Job: one of the two driven arms of a scissor lift that raises a camera platform on a pipe crawler. 240 a year.

Datum: the upper pivot, u along the arm, v up across it.
- Stub axles with 9.9 mm spigots, 4 mm long, at u = 0 and 336, v = 0.
- Cross rod with the same spigots at (47, −8); it brings in the lifting torque.
- Middle pivot at (168, 0): a 10.94 mm bronze roller turns in the arm.
- Sideways the arm must lie between planes 9 mm apart, with a housing on one side and another arm on the other.
- The arm slopes down towards u = 336, by 5.5° folded and 57° raised; when raised, a deck lies 10 mm below the pivot there.
- Torque up to 50 N m per arm, when the drive stalls against its top stop.
- Sewage and wash-down; the lifted mass should be low.

The torque enters near the upper end and fades towards the far pivot, so the arm is deep where it works and slim where it ends. It is laser-cut from 4 mm 304 plate, which fits the 9 mm space with room each side, matches the spigots, welds to them and resists sewage.

The depth is about 35 mm at u = 78 and 19 mm at the far end, where the lower edge is 9 mm below the pivot and stays about 1 mm off the deck. Five windows take out weight. At the deepest one the remaining strips are about 8 mm high and 27 mm apart. At 50 N m they carry 1.85 kN each, 58 MPa; a shear of 300 N bends them by up to 75 MPa more, still under the 205 MPa yield.

The three spigot holes are drilled to 10 mm. Only the middle pivot moves in the plate, so only that hole is reamed, to 11 mm.

CAD program (FreeCAD, mm):

```python
"""Inner arm."""

import math

import FreeCAD as App
import Part
from FreeCAD import Vector

PLATE_T = 4
ARM = 336
LEVER_ROD = (47, -8)
ROLLER_D = 11
INNER_ARM = [(-10, 10, 9), (-10, -8, 9), (78, -25, 30), (230, -12), (ARM + 9, -9, 8.5), (ARM + 9, 10, 9)]
ARM_WINDOWS = [[(17, -4, 2), (36, -7, 2), (36, 3, 2), (17, 3, 2)], [(65, -12, 2), (81, -17, 6), (107, -14.5, 2), (107, 2, 2), (65, 2, 2)],
               [(117, -13.5, 2), (153, -10.5, 2), (153, 2, 2), (117, 2, 2)], [(186, -8, 2), (224, -5, 2), (224, 3, 2), (186, 3, 2)],
               [(233, -5, 2), (272, -4, 2), (272, 3, 2), (233, 3, 2)]]
ROD_D = 12


def outline(corners, x):
    """A face across x from its (y, z) or (y, z, radius) corners."""
    points = [Vector(x, c[0], c[1]) for c in corners]
    bends = []
    for i, corner in enumerate(corners):
        p = points[i]
        if len(corner) < 3:
            bends.append((p, None, p))
            continue
        radius = corner[2]
        back = (points[i - 1] - p).normalize()
        ahead = (points[(i + 1) % len(points)] - p).normalize()
        half = back.getAngle(ahead) / 2
        reach = radius / math.tan(half)
        inward = (back + ahead).normalize()
        middle = p + inward * (radius / math.sin(half) - radius)
        bends.append((p + back * reach, middle, p + ahead * reach))

    edges = []
    for i, (start, middle, end) in enumerate(bends):
        edges.append(Part.LineSegment(bends[i - 1][2], start).toShape())
        if middle is not None:
            edges.append(Part.Arc(start, middle, end).toShape())
    return Part.Face(Part.Wire(edges))


def pad(start, end, corners):
    """Extrudes an outline between two stations on the x axis."""
    return outline(corners, start).extrude(Vector(end - start, 0, 0))


def drill(shape, points, d, depth):
    """Drills along x at each (y, z) point."""
    for y, z in points:
        shape = shape.cut(Part.makeCylinder(d / 2, depth, Vector(0, y, z), Vector(1, 0, 0)))
    return shape


arm = pad(0, PLATE_T, INNER_ARM)
for window in ARM_WINDOWS:
    arm = arm.cut(pad(0, PLATE_T, window))
arm = drill(arm, [(0, 0), LEVER_ROD, (ARM, 0)], ROD_D - 2, PLATE_T)
arm = drill(arm, [(ARM / 2, 0)], ROLLER_D, PLATE_T)

result = arm
Part.show(result)
```
